Job: open or close a 19 mm passage with a quarter turn about a vertical stem, 200,000 a year. It works in water up to 110 °C or in compressed air, at up to 40 bar.

All sizes run from the ball's centre. Two PTFE seats face it along the pipe. Their faces are spherical, 15.5 mm in radius, and touch on a band from 19 to 23.5 mm in diameter round the pipe's axis. That whole band must be covered when shut, and nothing may scrape the seats on the way.

The stem drives it from above with a flat tongue, 4 mm thick and 14 mm long, whose end is 12.5 mm up. The stem's collar starts at 15.6 mm. The torque can reach 5.2 N m. When shut, the ball has to be free to move along the pipe, so that pressure pushes it onto the downstream seat. The chamber round it is 33 mm across.

The seats' faces make it a 31 mm sphere, and their bore gives it a 19 mm hole. I turn it from hollow CW617N brass bar, which saves drilling the hole from solid, then polish and chrome plate it so that it stays smooth against PTFE.

It is 23.6 mm long over the ends of its bore. When shut, the rounded bore edges come right up to the outer rim of the sealing band, with nothing to spare. The 0.3 mm rounding keeps those edges from cutting the seats.

The slot for the tongue is 4.2 mm wide and runs square to the bore. In the shut position it lies along the pipe, so the ball can slide on the tongue. It runs right across, so a cutter can pass straight through. Its floor is at 12.3 mm: 0.2 mm below the tongue, 2.8 mm above the bore, and outside the band's 11.7 mm radius. The underside is cut flat at the same distance to make the ball 4 g lighter. It saves no bar, since that brass leaves as chips.

The model, in OpenSCAD:

```openscad
// Ball.

$fn = 96;

BALL_D = 31;
BALL_L = 23.6;
BORE = 19;
BALL_EDGE_R = 0.3;
SLOT_W = 4.2;
SLOT_Z = 12.3;

// x is the distance from the bore's axis, y runs along it
module section() {
    offset(r = BALL_EDGE_R) offset(delta = -BALL_EDGE_R)  // so that the bore can't cut the seats
        intersection() {
            circle(d = BALL_D);
            translate([BORE / 2 + BALL_D / 2, 0])
                square([BALL_D, BALL_L], center = true);
        }
}

module ball() {
    difference() {
        rotate([0, 90, 0])
            rotate_extrude()
                section();

        // square to the bore: the shut ball floats along the pipe
        translate([-SLOT_W / 2, -BALL_D / 2, SLOT_Z])
            cube([SLOT_W, BALL_D, BALL_D / 2]);

        // the flat underside lightens it, and stays clear of the seats
        translate([-BALL_D / 2, -BALL_D / 2, -SLOT_Z - BALL_D / 2])
            cube([BALL_D, BALL_D, BALL_D / 2]);
    }
}

ball();
```
